The robot arm's fixed foot; ten a year, outdoors. Datum: first axis at the deck's seat, x forward, z up.

- Deck: six M16 threads at (258, ±35), repeated at 120° and 240°; two 25 mm guide sleeves at (-159.3, ±205.9), standing 9 up. Inside the feet the seat's rim, 366 across, stands 5 up.
- Reducer: face at z 138, spigot 170 x 4, eight M12 on a 136 mm circle, screwed from below.
- Cable tube: 60 across, on the axis, with a flange below on three M6, 84 mm circle.
- Earth: ring terminal on an M6 of its own, from below at z 106, radius 76, 157.5°; its seat is bare of paint.
- Rear: upright connector panel 178 x 186 at x -277, centred at y -41, z 104, with boards behind it.
- Left wall: vacuum union M16x1.5 at x -245, z 75.
- Top: sliding stop, held by two M12 at radius 152, 160° and 200°, seated at z 130.
- A turning pin sweeps radius 175 to 203 above z 134.

Tilting moment: 5.7 kN m, 11.4 in a crash. Water must stay out.

A hollow drum with a cable room, feet and a rear box is a casting's shape, and ten a year suit sand moulds. Ductile iron takes the crash load without cracking. One core forms the inside, including the boards' room and its 156 x 150 mm window.

Three feet, finished to 35 mm and backed by ribs, stand firm on any seat. In a crash the moment lifts one foot about the other two, 387 mm away: 11.4 / 0.387 = 29 kN, or 15 kN for each M16.

The side walls are about 20 mm thick. Under the reducer 32 mm are left after facing both sides, for the eight M12. The top ring lies at 130, 4 mm below the sweeping pin; the rear box starts behind the pin's path and can therefore rise to 198.

A 10 mm step round the open underside takes a screwed cover on nine M5. Four more threads on top, M10, are for lugs that narrow the arm's range. Like the sliding stop's two M12, they run through the 22 mm top into the cable room. Those without a lug are therefore shut by socket plugs with thread sealant, and the screws of the stop and of any lug are sealed in their threads too.

CAD program (CadQuery, mm):

```python
"""Base."""

import math
import cadquery as cq

LEAD_IN = 0.5
PILOT_PLAY = 0.05
RUN_PLAY = 0.1
STOCK = 3  # on the machined faces of castings
DRAFT = 1.5
PITCH = {5: 0.8, 6: 1}
CLEARANCE = {12: 13.5, 16: 17.5}
MARK_D = 3.5
BASE_EARTH = (76, 157.5)
VACUUM_THREAD = 16
FOOT_ANGLES, FOOT_BOLT, FOOT_H_BASE, BASE_PARTING, SLEEVE_D = (0, 120, 240), (258, 35), 35, 10, 25
BASE_CEILING = 106
REDUCER_1_Z = 138
BASE_TOP = 130
DOG_SLOT_R = 152
DOG_SCREWS = [160, 200]
BASE_COVER_PCD = 408
BASE_COVER_SCREWS = [a + b for a in FOOT_ANGLES for b in (30, 60, 90)]
VACUUM_INLET = (-245, 75)  # x and height on the rear box's left wall, under all that turns with the arm
DUCT_X = -277
DUCT_HALF = 136
DUCT_DRAFT = 1.2
DUCT_H = 198
PANEL_Y = -41
PANEL_Z = 104
PANEL_WINDOW, PANEL_SCREWS = (78, 75), [(u, v) for u in (-70, 0, 70) for v in (-84, 84)]  # half the window's width and height; the screws, from the panel's middle
CABLE_TUBE_D = 60
CABLE_TUBE_PCD = 84
REDUCER_1_OUTPUT, REDUCER_1_OUTPUT_PCD, REDUCER_1_OUTPUT_SCREW = 170, 136, 12
BACK = (-1, 0, 0)
NEAR = (0, -1, 0)
FLIP = cq.Location((0, 0, 0), (1, 0, 0), 180)


def polar(r, angle):
    return r * math.cos(math.radians(angle)), r * math.sin(math.radians(angle))


def ring(pcd, angles):
    """Points on a pitch circle, at a list of angles."""
    return [polar(pcd / 2, a) for a in angles]


def level(z):
    return cq.Workplane("XY", origin=(0, 0, z))


def outline(points, radius=0):
    """A polygon with rounded corners; a point (x, y, r) has a radius of its own."""
    shape = cq.Sketch().polygon([p[:2] for p in points + points[:1]])
    for x, y, r in [(*p, radius)[:3] for p in points]:
        if r:
            shape = shape.reset().vertices(cq.selectors.NearestToPointSelector((x, y, 0))).fillet(r)
    return shape.reset()


def rectangle(x0, x1, y0, y1, radius=0):
    return outline([(x0, y0), (x1, y0), (x1, y1), (x0, y1)], radius)


def turned(points):
    """A round cutter about Z, from its half section."""
    return cq.Workplane("XZ").polyline(points).close().revolve(360, (0, 0, 0), (0, 1, 0)).val()


def round_bar(d, z0, z1):
    return level(z0).circle(d / 2).extrude(z1 - z0)


def seat(d, depth, lead=LEAD_IN):
    """A bore with a lead-in, from z = 0 down."""
    return turned([(0, -depth), (d / 2, -depth), (d / 2, -lead), (d / 2 + lead, 0), (0, 0)])


def thread_depth(m, engaged):
    return math.ceil(engaged + 2 * PITCH[m])


def tapped(m, engaged):
    """A blind tapped hole for a screw that goes in so far, with the drill's run-out and point."""
    depth, core = thread_depth(m, engaged), round(m - PITCH[m] + 0.01, 1)
    drilled = depth + math.ceil(2 * PITCH[m])
    tip = drilled + core / 2 * math.tan(math.radians(20))
    return turned([(0, -tip), (core / 2, -drilled), (core / 2, -depth), (m / 2, -depth), (m / 2, 0), (0, 0)])


def dimple(d, depth, point=140):
    """A shallow hole with the drill's point."""
    tip = depth + d / 2 / math.tan(math.radians(point / 2))
    return turned([(0, -tip), (d / 2, -depth), (d / 2, 3), (0, 3)])


ARM_BOLTS = [
    polar(math.hypot(*FOOT_BOLT), a + side * math.degrees(math.atan2(FOOT_BOLT[1], FOOT_BOLT[0])))
    for a in FOOT_ANGLES
    for side in (-1, 1)
]
SLEEVE_BOLTS = [ARM_BOLTS[3], ARM_BOLTS[4]]

# The outside with its stock
foot = rectangle(190, 296, -58, 58, 16)
pad = (
    level(BASE_PARTING).placeSketch(foot).extrude(FOOT_H_BASE + STOCK - BASE_PARTING, taper=DRAFT)
    .union(
        cq.Workplane(cq.Plane((0, 0, BASE_PARTING), (1, 0, 0), (0, 0, -1)))
        .placeSketch(foot)
        .extrude(BASE_PARTING + STOCK, taper=DRAFT)
    )
)
rib = (
    level(30)
    .placeSketch(
        rectangle(190, 290, -14, 14, 6),
        rectangle(180, 206, -9, 9, 5).moved(cq.Location((0, 0, 78))),
    )
    .loft(ruled=True)
)
outside = (
    cq.Workplane("XZ")
    .placeSketch(outline([
        (0, BASE_PARTING), (217, BASE_PARTING), (214, 78, 90), (198, BASE_TOP, 18), (100, BASE_TOP, 4),
        (96, REDUCER_1_Z + 4 + STOCK), (0, REDUCER_1_Z + 4 + STOCK),
    ]))
    .revolve(360, (0, 0, 0), (0, 1, 0))
    .union(
        level(BASE_PARTING)
        .placeSketch(rectangle(DUCT_X - 5.5, -204, -DUCT_HALF, DUCT_HALF, 6))
        .extrude(DUCT_H - BASE_PARTING, taper=DUCT_DRAFT)
    )
    .union(
        level(BASE_PARTING)
        .placeSketch(rectangle(-240, -110, 4 - DUCT_HALF, DUCT_HALF - 4, 10))
        .extrude(108, taper=DRAFT)
    )
)
for piece in (pad, rib):
    for a in FOOT_ANGLES:
        outside = outside.union(piece.rotate((0, 0, 0), (0, 0, 1), a))

# The core
core = (
    cq.Workplane("XZ")
    .placeSketch(outline([
        (0, -40), (186, -40), (190, BASE_PARTING), (196, 30, 20), (194, 76, 40), (182, 108, 12),
        (92, 108), (86, BASE_CEILING - STOCK), (0, BASE_CEILING - STOCK),
    ]))
    .revolve(360, (0, 0, 0), (0, 1, 0))
    .union(
        cq.Workplane("YZ", origin=(-260, 0, 0))
        .placeSketch(rectangle(-110, 110, 30, 102, 10))
        .extrude(130)
    )
)
for y1, x0 in ((111, DUCT_X + 12), (PANEL_Y + PANEL_WINDOW[0], -300)):  # the boards' room and its window
    core = core.union(
        cq.Workplane("YZ", origin=(x0, 0, 0))
        .placeSketch(rectangle(PANEL_Y - PANEL_WINDOW[0], y1, PANEL_Z - PANEL_WINDOW[1], PANEL_Z + PANEL_WINDOW[1], 8))
        .extrude(-224 - x0)
    )

part = outside.cut(core)
part = part.cut(round_bar(700, -10, 0))  # soles
part = part.cut(cq.Workplane("XY", origin=(DUCT_X - 20, -150, 0)).box(20, 300, 220, centered=False))

# Seat of the reducer, ceiling and cable tube
part = part.cut(round_bar(210, REDUCER_1_Z + 4, 160))
part = part.cut(level(REDUCER_1_Z + 4).eachpoint(seat(REDUCER_1_OUTPUT + PILOT_PLAY, 4), True))
part = part.cut(round_bar(180, 90, BASE_CEILING))
part = part.cut(round_bar(CABLE_TUBE_D + RUN_PLAY, 90, 160))
part = part.cut(
    level(REDUCER_1_Z)
    .polarArray(REDUCER_1_OUTPUT_PCD / 2, 0, 360, 8)
    .circle(CLEARANCE[REDUCER_1_OUTPUT_SCREW] / 2)
    .extrude(-40)
)
part = part.cut(
    level(BASE_CEILING)
    .pushPoints(ring(CABLE_TUBE_PCD, [0, 120, 240]) + [polar(*BASE_EARTH)])
    .eachpoint(tapped(6, 12).moved(FLIP), True)
)

# Feet
part = part.cut(level(45).pushPoints(ARM_BOLTS).circle(CLEARANCE[16] / 2).extrude(-50))
part = part.cut(level(FOOT_H_BASE).pushPoints(ARM_BOLTS).circle(34 / 2).extrude(60 - FOOT_H_BASE))
part = part.cut(level(0).pushPoints(SLEEVE_BOLTS).eachpoint(seat(SLEEVE_D, 10).moved(FLIP), True))

part = part.cut(
    level(BASE_TOP).pushPoints(ring(320, [-120, -60, 60, 120])).circle(10 / 2).extrude(-30)
)  # for lugs that narrow the range of axis 1
part = part.cut(level(BASE_TOP).pushPoints(ring(2 * DOG_SLOT_R, DOG_SCREWS)).circle(12 / 2).extrude(-30))

# Panel, cover and vacuum inlet
part = part.cut(
    cq.Workplane(cq.Plane((DUCT_X, PANEL_Y, PANEL_Z), NEAR, BACK))
    .pushPoints(PANEL_SCREWS)
    .eachpoint(tapped(6, 11), True)
)
part = part.cut(
    level(BASE_PARTING)
    .pushPoints(ring(BASE_COVER_PCD, BASE_COVER_SCREWS))
    .eachpoint(tapped(5, 10).moved(FLIP), True)
)
left_wall = cq.Plane((VACUUM_INLET[0], DUCT_HALF, BASE_PARTING), (-1, 0, 0), (0, *polar(1, DUCT_DRAFT)))
part = part.cut(
    cq.Workplane(left_wall)
    .center(0, VACUUM_INLET[1] - BASE_PARTING)
    .circle(VACUUM_THREAD / 2)
    .extrude(-28)
)

# With an axis at zero, the marks on its two links lie in line
part = part.cut(level(BASE_TOP).pushPoints([(0, -145)]).eachpoint(dimple(MARK_D, 2), True))

result = part
```
